The yoke rides on a slit valve's piston rod, carries two gear sectors and works two end switches. Datum: where the rod's axis crosses the line of the sector pins.

- Rod: shoulder 5.5 mm in front, 8.6 mm across; a 6 mm stud behind it, threaded M6 from 2.5 mm behind the datum.
- Sectors: 10 mm thick, on 6 mm pins 30.5 mm to either side. The pins hold 15.7 mm between head and clip. Beside the yoke, the sectors sweep in to 15 mm from the axis.
- Switch rollers: 4.8 mm across, 3 mm wide, 15.3 mm above the datum, under a bar at 18.5 mm. At each stop one roller's centre must be held 7.4 mm to the same side, 1.5 mm ahead when shut, 1.5 mm behind when open. Free, it stands 2.4 mm nearer the axis.

Air pushes with up to 754 N, half to each sector. One million cycles of 55 mm, greased. 300 a year.

Each sector should be held on both sides, so that its pin cannot tilt. The yoke is therefore a bar with a fork at each end, 72 mm long and 11 mm deep.

The slots are 10.2 mm high, 0.2 mm more than a sector. Their cheeks are 2.7 mm thick, which makes 15.6 mm in all and leaves the pins 0.1 mm of end play. The solid hub is 22 mm wide, which keeps it clear of the sweeping sectors.

The cheeks are weakest where they leave the hub: 377 N x 19.5 mm / 109 mm³ = 68 MPa. Over a million cycles I want more margin than soft aluminium gives, so I choose 7075-T6. I mill it from bar and ream the pin holes before slotting, so that both cheeks line up.

A dog on top rises to 17.5 mm, 1 mm below the bar. It passes the rollers sideways, so it cannot crush a switch if the yoke goes a little far. Ramps of 30° on both sides press the rollers gently, and a 3 mm flat holds them.

The model, in build123d:

```python
"""Yoke."""

import math
from build123d import *

FACING = {"+x": (0, 90, 0), "-x": (0, -90, 0), "+y": (-90, 0, 0), "-y": (90, 0, 0), "+z": (0, 0, 0), "-z": (180, 0, 0)}
DOWN = (Align.CENTER, Align.CENTER, Align.MAX)
SIDES = (1, -1)
RAMP = math.tan(math.radians(30))  # slope of every lead-in


def at(x, y, z, facing="+z"):
    """A place whose own z axis points the way given."""
    return Location((x, y, z), FACING[facing])


HOUSING_W = 154
WALL = 9
ROOM_Y = HOUSING_W / 2 - WALL
STUD_D = 6
SECTOR_T = 10
LINK_T = 2.7
PIN_D = 6
FORK = SECTOR_T + 0.2
AXLE_Y = 30.5
YOKE_W = 11
YOKE_H = FORK + 2 * LINK_T
YOKE_HUB = 22
DOG_FLAT, DOG_Y, DOG_Z = 3, 5, 17.5


def rect(x0, x1, y0, y1, r=0):
    """Corners (x, y, radius) of a rectangle, anticlockwise."""
    (x0, x1), (y0, y1) = sorted((x0, x1)), sorted((y0, y1))
    return [(x0, y0, r), (x1, y0, r), (x1, y1, r), (x0, y1, r)]


def band(x0, x1, length, r=0):
    """A rectangle that lies evenly about y = 0."""
    return rect(x0, x1, -length / 2, length / 2, r)


DOG_SIDE = [(YOKE_W / 2, -DOG_Y), (YOKE_W / 2, DOG_Y - RAMP * (YOKE_W - DOG_FLAT) / 2), (DOG_FLAT / 2, DOG_Y)]
DOG = [(s * x, y, 0) for s in SIDES for x, y in DOG_SIDE[::s]]
YOKE = band(-YOKE_W / 2, YOKE_W / 2, 2 * AXLE_Y + YOKE_W, 5)


def outline(corners):
    with BuildSketch() as sketch:
        Polygon(*[c[:2] for c in corners], align=None)
        for x, y, r in corners:
            if r:
                fillet(sketch.vertices().sort_by_distance((x, y, 0))[0], r)
    return sketch.sketch


def layer(corners, z0, z1, mode=Mode.ADD):
    """Extrudes an outline from z0 to z1 in the part being built."""
    extrude(Pos(0, 0, z0) * outline(corners), z1 - z0, dir=(0, 0, 1), mode=mode)


def pocket(corners, z0, z1):
    layer(corners, z0, z1, Mode.SUBTRACT)


def holes(places, *steps):
    """Sinks steps (diameter, depth) into the part being built, at each place."""
    with Locations(*places):
        for d, depth in steps:
            Cylinder(d / 2, depth, align=DOWN, mode=Mode.SUBTRACT)


with BuildPart() as yoke:
    layer(YOKE, -YOKE_H / 2, YOKE_H / 2)
    layer(DOG, YOKE_H / 2, DOG_Z)
    for side in SIDES:
        pocket(rect(-YOKE_W, YOKE_W, side * YOKE_HUB / 2, side * ROOM_Y), -FORK / 2, FORK / 2)
    with GridLocations(0, 2 * AXLE_Y, 1, 2):
        Hole(PIN_D / 2)
    holes([at(YOKE_W / 2, 0, 0, "+x")], (STUD_D + 0.1, YOKE_W))

result = yoke.part
```
